Dust and splashing water must stay out of a motor's terminal box (IP54). Please design the seal between the box and its lid. We build 30,000 motors a year, with one such joint each.

Take the middle of the box as datum. Both faces are flat and 88 mm square, with 1.5 mm corner radii. The box's opening is 76 x 80 mm with its corners cut off: the sides 76 mm apart keep 58 mm of straight edge, those 80 mm apart keep 57 mm. The lid's hollow is 77 x 80 mm, with larger cut corners. Four M4 screws at ±38.5 mm both ways pull the lid down. No metal stop limits their travel, and we plan for 0.8 mm between the faces.

The air reaches 40 °C. Installers open the lid to connect the cable, so the seal has to go back in the right place.

Two flat faces need only a flat seal, so I cut it from 1 mm nitrile sheet with a steel-rule die. That avoids a mould. Closed to the planned 0.8 mm, the sheet is squeezed by 20%.

The outline is the full 88 mm square and the opening follows the box's. This leaves a band 6 mm wide on two sides and 4 mm on the other two, and no rubber hangs into the room where the cable is connected.

Four 4.5 mm holes let the M4 screws through and centre the gasket each time the lid is opened. They stand in a square, so the gasket also fits a quarter turn round. Rubber then hangs 2 mm into the room on two sides, though a band at least 4 mm wide still seals all round. As drawn, then, nothing makes the gasket go back the right way. Its opening must become 80 mm both ways, with 57 mm of straight edge on each side. It then fits all four ways round with no rubber in the room, and keeps 4 mm of band along the sides and 3.8 mm between holes and opening. The holes lie in the corners, outside the opening, with 3.25 mm of rubber to the outer edge and 4.3 mm to the opening. The seal therefore runs unbroken inside the screws.

The weak point is the missing stop. The real squeeze depends on how hard the screws are tightened, so IP54 has to be tested.

The model, in FreeCAD:

```python
"""Lid gasket."""

import FreeCAD as App
import Part
from FreeCAD import Vector

M4_CLEAR = 4.5
GASKET_T = 1
BOX = 88
BOX_WALL = 3
BOX_NARROW = 82
BOX_SIDE = 60
LID_SCREW_AT = 38.5


def octagon(long, wide, side_x, side_y):
    """Corners of a rectangle that is clipped down to straight sides of side_x and side_y."""
    half = [(long / 2, -side_y / 2), (long / 2, side_y / 2), (side_x / 2, wide / 2), (-side_x / 2, wide / 2)]
    return half + [(-x, -y) for x, y in half]


def square(half):
    return [(x, y) for x in (-half, half) for y in (-half, half)]


BOX_ROOM = octagon(BOX_NARROW - 2 * BOX_WALL, BOX - 2 * BOX_WALL - 2, BOX_SIDE - 3, BOX_SIDE - 2)

sheet = Part.makeBox(BOX, BOX, GASKET_T, Vector(-BOX / 2, -BOX / 2, 0))
corners = [e for e in sheet.Edges if e.BoundBox.ZLength > GASKET_T / 2]
sheet = sheet.makeFillet(1.5, corners)

points = [Vector(x, y, 0) for x, y in BOX_ROOM]
room = Part.Face(Part.makePolygon(points + points[:1])).extrude(Vector(0, 0, GASKET_T))
holes = [Part.makeCylinder(M4_CLEAR / 2, GASKET_T, Vector(x, y, 0)) for x, y in square(LID_SCREW_AT)]

result = sheet.cut([room] + holes)
Part.show(result)
```
